Each thigh of a humanoid robot has two side members with drives before and behind them. This is the right-hand one. Datum: hip axis and inner face; y back, z up, depth outward to the right.

- Hip, at (0, 0): needle cup 15 × 21 × 12 from depth 1; encoder or cap 24 mm wide from depth 13.5.
- Knee, at (0, -428): ball bearing 25 × 37 × 7 from depth 2, then room for a 37 mm encoder.
- Two cross-pieces on the inner face: M6 screws from outside at (-6, -68), (-6, -104), (1.5, -312) and (1.5, -352), each in an 8 mm hollow dowel standing out 5 mm.
- Knee stop: 8 mm bar, at (-4.7, -376.2), entering 7 mm.
- Covers and a circuit board stand at depth 16: M3 screws at (-11, -135), (-11, -392), (-13, -217) and (-13, -251).
- Load: 65 N m of fore-and-aft bending.
- 80 a year.

Hip and knee must stay parallel, so both bearing seats are bored in one set-up, in a single plate milled from 7075. The covers fix its thickness at 16 mm.

Between the joints the plate is a bar only 27 mm wide, which leaves the room before and behind it to the drives. It widens to a 19 mm radius round the hip bearing and 25 mm round the knee's, for walls of 7 and 6.5 mm. Three pockets from outside, 12 mm deep, lighten it; they leave a 4 mm floor and 4 mm edges.

At a pocket the section's modulus is about 1,440 mm³. It is least at the lower cross-piece's screws, whose holes lie 6 mm off the bar's middle: about 1,080 mm³, so 65 N m makes 60 MPa. That is low for 7075.

The M6 heads are sunk, with 10 mm of plate under them. Dowel seats 6 mm deep in the inner face take the shear, so that the screws only clamp.

CAD program (FreeCAD, mm):

```python
"""Right thigh plate. x = 0 is the middle of the thigh: the inner face lies at x = -23, and depth runs toward -x."""

import math
import FreeCAD as App
import Part
from FreeCAD import Vector


def polar(r, angle):
    return r * math.cos(math.radians(angle)), r * math.sin(math.radians(angle))


THIGH = 428
LEAD_IN = 0.5
CLEAR = {2: 2.4, 2.5: 2.9, 3: 3.4, 4: 4.5, 5: 5.5, 6: 6.6, 8: 9}  # ISO 273 clearance holes
HEAD = {2: 3.8, 2.5: 4.5, 3: 5.5, 4: 7, 5: 8.5, 6: 10, 8: 13}  # ISO 4762 heads
PITCH = {2: 0.4, 2.5: 0.45, 3: 0.5, 4: 0.7, 5: 0.8, 6: 1, 8: 1.25}
PIN_D = 8
EAR_IN = 23
EAR_OUT = 39
PIVOT = {"cross": dict(bearing=(15, 21, 12), lip=24, shank=12, floor=12, top=36.5, recess=24),  # HK1512 drawn cups, 9.4 kN static
         "knee": dict(bearing=(25, 37, 7), lip=25, shank=25, floor=13, top=34, recess=37)}  # 6805, 2.9 kN static
BEARING_SEAT = {"cross": PIVOT["cross"]["bearing"][1] - 0.035, "knee": PIVOT["knee"]["bearing"][1]}  # R6 and H7
SLEEVE_D = 8
SLEEVE_SEAT = 6
SPAR_Y, HIP_EAR_R, KNEE_EAR_R = (-18, 9), 19, 25
KNEE_ANCHOR_SCREWS = [(-6, -68), (-6, -104)]
HIP_ANCHOR_SCREWS = [(1.5, -312), (1.5, -352)]
THIGH_SHELL_SCREWS = [(-11, -135), (-11, -392)]
SPAR_POCKETS = [(-22, -58), (-148, -205), (-262, -298)]
SPLITTER_SCREWS = [(0, 17), (0, -17)]
THIGH_SPLITTER = (-13, -234)
KNEE_ARM, KNEE_ANGLE, KNEE_BOSS_R, LUG_R, KNEE_BUFFER = 52, 122, 22, 11, (8, 20, 10)
KNEE_STOPS = (-1, 111)  # degrees of knee bend at which the shin meets the rubber buffers on the stop bar
BUFFER_ANGLE = math.degrees(math.acos((KNEE_BOSS_R - LUG_R) / KNEE_ARM) - math.acos((KNEE_BOSS_R + KNEE_BUFFER[1] / 2) / KNEE_ARM))  # seen from the knee, between a lug of the shin and the buffer that it meets
KNEE_BAR = polar(KNEE_ARM, KNEE_ANGLE + KNEE_STOPS[0] - BUFFER_ANGLE)


def outline(places, x):
    """A polygon of (y, z) at x; a third number rounds that corner."""
    spots = [Vector(x, p[0], p[1]) for p in places]
    corners = []
    for k, p in enumerate(places):
        corner = spots[k]
        if len(p) > 2:
            before = (spots[k - 1] - corner).normalize()
            after = (spots[(k + 1) % len(spots)] - corner).normalize()
            half = before.getAngle(after) / 2
            reach = p[2] / math.tan(half)
            middle = corner + (before + after).normalize() * (p[2] / math.sin(half) - p[2])
            corners.append([corner + before * reach, middle, corner + after * reach])
        else:
            corners.append([corner])
    edges = []
    for k, corner in enumerate(corners):
        edges.append(Part.LineSegment(corners[k - 1][-1], corner[0]).toShape())
        if len(corner) > 1:
            edges.append(Part.Arc(*corner).toShape())
    return Part.Face(Part.Wire(edges))


def rect(u0, u1, v0, v1, r, x):
    return outline([(u0, v0, r), (u1, v0, r), (u1, v1, r), (u0, v1, r)], x)


def discs(d, places, a, b):
    """Cylinders along x from a to b."""
    way = Vector(math.copysign(1, b - a), 0, 0)
    return [Part.makeCylinder(d / 2, abs(b - a), Vector(a, y, z), way) for y, z in places]


def tapped(m, places, face, tip):
    """Blind threads for screws whose tips end at tip."""
    return discs(m, places, face, tip + math.copysign(math.ceil(6.4 * PITCH[m]) / 2, tip - face))


def counterbores(m, places, top, seat, bottom):
    wide = HEAD[m] + (0.5 if m < 5 else 1)
    return discs(wide, places, top, seat) + discs(CLEAR[m], places, seat, bottom)


def seat(d, place, mouth, floor):
    """A bore that fits, with its lead-in."""
    lead_in = Part.makeCone(d / 2 + LEAD_IN, d / 2, LEAD_IN, Vector(mouth, *place), Vector(-1, 0, 0))
    return [lead_in] + discs(d, [place], mouth - LEAD_IN, floor)


def bearing_seat(kind, place=(0, 0)):
    """The seat in an ear; its lip touches the outer ring only. A recess takes the encoder or the cap."""
    pivot = PIVOT[kind]
    outside, lip, top, recess = pivot["bearing"][1], pivot["lip"], pivot["top"], pivot["recess"]
    tools = seat(recess, place, EAR_OUT, top if recess > outside else lip)
    if recess > outside:
        tools += seat(BEARING_SEAT[kind], place, top, lip)
    return tools + discs(outside - 4, [place], lip, EAR_IN)


def sleeve_seats(places, face):
    """Half of a hollow dowel stands in each of the two pieces; the reamer stops short of the floor."""
    return discs(SLEEVE_D, places, face, face + SLEEVE_SEAT)


def make_left_thigh_plate():
    front, back = SPAR_Y
    waist = outline([(-HIP_EAR_R, 0), (front, -60), (front, 60 - THIGH, 40), (-KNEE_EAR_R + 0.5, 4 - THIGH), (KNEE_EAR_R - 1.5, 8 - THIGH), (back, 46 - THIGH, 40), (back, -50, 40), (HIP_EAR_R - 0.5, -4)], EAR_IN)
    plate = waist.extrude(Vector(EAR_OUT - EAR_IN, 0, 0))
    hip_ear = discs(2 * HIP_EAR_R, [(0, 0)], EAR_OUT, EAR_IN)
    knee_ear = discs(2 * KNEE_EAR_R, [(0, -THIGH)], EAR_IN, EAR_OUT)
    plate = plate.multiFuse(hip_ear + knee_ear).removeSplitter()

    for high, low in SPAR_POCKETS:
        pocket = rect(front + 4, back - 4, low, high, 6, EAR_IN + 4)
        plate = plate.cut(pocket.extrude(Vector(EAR_OUT - EAR_IN - 4, 0, 0)))

    anchors = KNEE_ANCHOR_SCREWS + HIP_ANCHOR_SCREWS
    splitter = [(THIGH_SPLITTER[0], THIGH_SPLITTER[1] + v) for _, v in SPLITTER_SCREWS]
    tools = bearing_seat("cross")
    tools += bearing_seat("knee", (0, -THIGH))
    tools += counterbores(6, anchors, EAR_OUT, EAR_IN + 10, EAR_IN)
    tools += sleeve_seats(anchors, EAR_IN)
    tools += discs(PIN_D, [(KNEE_BAR[0], KNEE_BAR[1] - THIGH)], EAR_IN, EAR_IN + 8)
    tools += tapped(3, THIGH_SHELL_SCREWS + splitter, EAR_OUT, EAR_OUT - 6)
    for tool in tools:
        plate = plate.cut(tool)
    return plate.removeSplitter()


part = make_left_thigh_plate()

result = part.mirror(Vector(0, 0, 0), Vector(1, 0, 0))
Part.show(result)
```
